A small classroom car has two parallel side members, and this is one of them. Both axles turn in it, and the rest of the car stands on it. Datum: the driven axle's centre, x toward the idle axle, z up.

- Axles: 2 mm steel rods running across the car at x = 0 and x = 87, both at z = 0. They turn freely, at up to about 1,000 rpm, and each carries about 0.4 N of the car's weight here.
- Top face: flat, at z = 3.5. A deck from x = 46 to 94 lies over it, on tape 10 mm wide from x = 50 to 90.
- A 4 mm dowel with 0.3 mm end chamfers, 14 mm long, stands upright at x = 24.6. It must bottom with 7.5 mm showing and takes up to 7.5 N downward.
- The axle-to-dowel distance sets a gear mesh, within about 0.1 mm.
- Wheel hubs rub on the outer side. A motor's end comes 10.5 mm inside that side.
- The floor is at z = −15.
- Dry use. 100,000 a year.

Position matters more than strength here. The dowel and the driven axle together set a gear mesh, so their holes must come from one jig.

I rip 9 mm plywood into strips 10 mm wide, which stay 0.5 mm clear of the motor, and cut them to 100 mm. That leaves 6.5 mm beyond each axle's centre. The underside is then 9.5 mm above the floor.

The axle holes are 2.2 mm, for free running with 0.1 mm of radial play, and have a small countersink on both sides. They need no bush: the loads are fractions of a newton over 10 mm of length.

The dowel's hole is 4.1 mm and blind. It is 6.3 mm deep at full diameter, so the chamfered end stops on the drill's cone with 7.5 mm showing. About 1.5 mm of wood stays under the drill point.

With 7.5 N on the dowel, the strip bends at 132 N·mm. Even counting only the wood beside the hole, that is under 2 MPa.

CAD program (CadQuery, mm):

```python
"""Rail. Its middle is x = 0 and its top face is z = 0; from the brief's datum these are x = 43.5 and z = 3.5. One jig drills the axles' holes and the dowel's."""

import cadquery as cq
from math import cos, radians, tan

WHEELBASE = 87
STRIP_W, STRIP_T = 10, 9  # the strip's width and the sheet's thickness
RAIL_L = 100
AXLE_HOLE_D, AXLE_HOLE_SINK, AXLE_HOLE_DROP = 2.2, 2.8, 3.5  # hole, its lead-in, its depth under the rail's top
STICK_CHAMFER = 0.3
DRILL_POINT = 118
DOWEL_D = 4
DOWEL_L = 14
DOWEL_HOLE_D = 4.1
DOWEL_HOLE_SINK = 4.7
SEAT_DEPTH = 0.8
TAPE_T = 1
MODULE = 0.5
GEAR_TEETH = 50
PINION_TEETH = 12
CENTRES = MODULE * (GEAR_TEETH + PINION_TEETH) / 2 + 0.1
MESH_ANGLE = 56
CAN_D = 24.4
MOTOR_X = CENTRES * cos(radians(MESH_ANGLE))
CROSSBAR_X = MOTOR_X + CAN_D / 2 - SEAT_DEPTH + STRIP_T / 2
POINT_SLOPE = 1 / tan(radians(DRILL_POINT / 2))
DOWEL_DEPTH = (DOWEL_L - TAPE_T) / 2 - ((DOWEL_HOLE_D - DOWEL_D) / 2 + STICK_CHAMFER) * POINT_SLOPE  # the dowel's chamfered end stops on the drill's cone, 6.5 under the top


def socket(hole_d, sink_d, depth):
    """The room that a drill leaves in a blind hole; its mouth is z = 0."""
    r, lead_in = hole_d / 2, (sink_d - hole_d) / 2
    return (
        cq.Workplane("XZ")
        .polyline([(0, 0), (0, -depth - r * POINT_SLOPE), (r, -depth), (r, -lead_in), (r + lead_in, 0)])
        .close()
        .revolve(360, (0, 0, 0), (0, 1, 0))
    )


dowel_socket = socket(DOWEL_HOLE_D, DOWEL_HOLE_SINK, DOWEL_DEPTH)
rail = cq.Workplane("XY", origin=(0, 0, -STRIP_T)).box(RAIL_L, STRIP_W, STRIP_T, centered=(True, True, False))
for side in (">Y", "<Y"):
    rail = (
        rail.faces(side)
        .workplane(origin=(0, 0, -AXLE_HOLE_DROP))
        .rarray(WHEELBASE, 1, 2, 1)
        .cskHole(AXLE_HOLE_D, AXLE_HOLE_SINK, 90)
    )
rail = rail.cut(dowel_socket.translate((CROSSBAR_X - WHEELBASE / 2, 0, 0)))

result = rail
```
